- Keeps a pair of small ball bearings in its bore at the fixed end of a drive shaft, in a laboratory positioning stage.
- Datum: the shaft's axis and the bearings' outer face.
- Bearings: outside Ø13, inner ring Ø8.2. The outer ring stands 0.3 mm proud of the housing.
- Housing: two M2 threads, 8.5 mm either side of the axis.
- A Ø8 spacer turns with the shaft. The lock nut behind it starts 3 mm from the bearings' face.
- Room: a Ø16.4 recess round the axis, crossed by a slot 14 mm wide that reaches 11 mm either way along the line of the threads.
- Thrust against it: 140 N in use, 220 N at a stall.
- Indoors, lightly greased.
- 450 a year.

The piece must press on the outer ring only, inside a tight recess. A flat plate does it, laser-cut from 1.5 mm stainless 304, which needs no coating.

The Ø11 bore clears the turning spacer by 1.5 mm all round and still overlaps the outer ring. The Ø16 disc fits the recess. Two ears, 4.6 mm wide, carry the Ø2.2 screw holes out into the slot. There is no step on the back: the bearing's 0.3 mm of stand-out makes sure that the plate touches the ring before the housing.

At a stall each screw holds 110 N. The stiff ring bears mainly near the screws, about 2.6 mm inside them. The weakest section is the two 2.5 mm strips beside the bore: 110 x 2.6 / (2 x 2.5 x 1.5² / 6) is about 150 MPa, below the steel's yield of some 200. Tightening bends the plate in the same way, as its ears stand clear of the housing. At a usual 0.2 N m an M2 screw pulls about 0.2 / (0.2 x 0.002) = 500 N, which would bend the plate for good. The screws are therefore tightened to only 0.05 N m, with thread-locker: that is about 125 N each, still above the stall's 110 N, and some 170 MPa in the strips. At 1.5 mm thick the plate also leaves 1.5 mm to the lock nut.

The model, in build123d:

```python
"""Bearing retainer."""

from dataclasses import dataclass
from math import radians, tan
from build123d import *

Z = Vector(0, 0, 1)
PITCH = {2: 0.4, 2.5: 0.45, 3: 0.5, 4: 0.7, 5: 0.8, 6: 1}
CORE = {2: 1.6, 2.5: 2.05, 3: 2.5, 4: 3.3, 5: 4.2, 6: 5}
POINT = 0.5 / tan(radians(59))  # a drill point's length over its diameter
SHOULDER_D = 11
RETAINER_T, RETAINER_D, RETAINER_SCREWS, RETAINER_R = 1.5, 16, 17, 2.3


def both(half):
    return -half, half


def section(points):
    """The half section through (diameter, z) points."""
    return Face(Wire.make_polygon([(d / 2, 0, z) for d, z in points]))


@dataclass(frozen=True)
class Holes:
    """Holes of one kind: their mouths, the way in, and the full diameter's depth."""
    name: str
    kind: str  # tap, drill, ream or bore
    d: float
    mouths: list
    into: Vector
    depth: float
    through: bool = True
    head: tuple = ()  # counterbore: diameter, depth
    sink: float = 0  # countersink's diameter

    @property
    def drilled(self):
        """The drill's diameter, and how deep its full diameter goes."""
        if self.kind == "tap":
            return CORE[self.d], self.depth + (0 if self.through else 1.5 * PITCH[self.d] + 0.1)
        if self.kind == "ream":
            return round(self.d - 0.2, 1), self.depth + (0 if self.through else 0.6)
        return self.d, self.depth

    def cutter(self):
        d, depth = self.drilled
        if self.head:
            mouth = [(self.head[0], 0), self.head, (self.d, self.head[1])]
        else:
            mouth = [(self.sink, 0), (self.d, (self.sink - self.d) / 2)] if self.sink else [(self.d, 0)]
        end = [(0, self.depth)]
        if not self.through and self.kind != "bore":
            end = [(d, self.depth), (d, depth)] * (d != self.d) + [(0, depth + POINT * d)]
        return Solid.revolve(section([(0, 0), *mouth, (self.d, self.depth), *end]), 360, Axis.Z)

    def seats(self, depth=None):
        """Where the screws' heads bear, or what stands so deep in the holes."""
        depth = (self.head[1] if self.head else 0) if depth is None else depth
        return [Plane(Vector(p) + self.into * depth, z_dir=-self.into).location for p in self.mouths]


def drilled(name, d, mouths, into, depth, through=True):
    return Holes(name, "drill", d, mouths, into, depth, through)


def table(*holes):
    return {h.name: h for h in holes}


def drill(holes):
    for h in holes.values():
        add([Plane(p, z_dir=h.into) * h.cutter() for p in h.mouths], mode=Mode.SUBTRACT)


RETAINER_HOLES = drilled("screws", 2.2, [(0, y, RETAINER_T) for y in both(RETAINER_SCREWS / 2)], -Z, RETAINER_T)

with BuildPart() as retainer:
    with BuildSketch():
        Circle(RETAINER_D / 2)
        SlotCenterToCenter(RETAINER_SCREWS, 2 * RETAINER_R, rotation=90)
        Circle(SHOULDER_D / 2, mode=Mode.SUBTRACT)
    extrude(amount=RETAINER_T)
    drill(table(RETAINER_HOLES))

result = retainer.part
```
